- Job: stiffen a corner of a shredder's stand lengthwise. The long sides have no low rail, because a take-away conveyor slides in there.
- Datum: the inner corner where a leg's face meets the underside of the top rail, 700 mm above the floor. Leg and rail are both 80 mm square tube, in one plane.
- It joins the leg's face to the rail's underside.
- The conveyor is 350 mm high. At the tightest corner its edge passes 50 mm from the leg, and it needs some clearance above it.
- Load at the corner: a quarter of 930 kg, 2.3 kN, and at worst the 10.5 kN that a jammed gearbox puts on the stand. Together that is 12.8 kN, upright.
- The place is dusty and hosed nearby.
- Four to a machine, 480 a year.

The conveyor limits how far down the leg a brace may reach, and the stand's stiffness asks for as much reach as possible.

The brace runs at 45 degrees and meets leg and rail 338 mm from their corner. Its lower edge is then 362 mm above the floor at the leg and 412 mm at the conveyor's edge, which leaves 62 mm over the 350 mm conveyor.

It is sawn from S235 tube, 80 x 80 x 6 mm, as wide as leg and rail, so its sides are flush with theirs. Both ends are mitred at 45 degrees: 478 mm on the long side, 318 mm on the short one. One saw setting makes all four pieces alike.

If one brace took the whole corner load, it would carry 12.8 x 1.414 = 18.1 kN. Over 1,720 mm² that is 10.5 MPa.

Welding shuts both ends, so a 4 mm hole in one flat side lets the air out.

The part in CadQuery (millimetres):

```python
"""Knee brace. The origin is the middle of the tube's axis, 199 mm from the corner of leg and rail; x runs along the brace, and +y points to that corner."""

from math import sqrt
import cadquery as cq

TUBE = 80
STAND_SECTION = (TUBE, TUBE, 6, 8)
BRACE_REACH = 338
VENT_D = 4  # lets the air out of a tube that is welded shut
BRACE_L = BRACE_REACH * sqrt(2)

length = BRACE_L
section = STAND_SECTION

wide, high, wall, corner = section
stock = length + 2 * wide
bore = (
    cq.Workplane("XY")
    .box(stock, wide - 2 * wall, high - 2 * wall)
    .edges("|X")
    .fillet(corner - wall)
)
tube = cq.Workplane("XY").box(stock, wide, high).edges("|X").fillet(corner).cut(bore)

# 45 degree mitres, full length along the -y side
long_half = length / 2 + wide / 2  # at y = -wide
short_half = length / 2 - 3 * wide / 2  # at y = wide
mitres = (
    cq.Workplane("XY")
    .polyline([(-long_half, -wide), (long_half, -wide), (short_half, wide), (-short_half, wide)])
    .close()
    .extrude(high, both=True)
)

# the vent goes through the +z side only, which faces the machine's rear
vent = cq.Workplane("XY").circle(VENT_D / 2).extrude(wide)

result = tube.intersect(mitres).cut(vent)
```
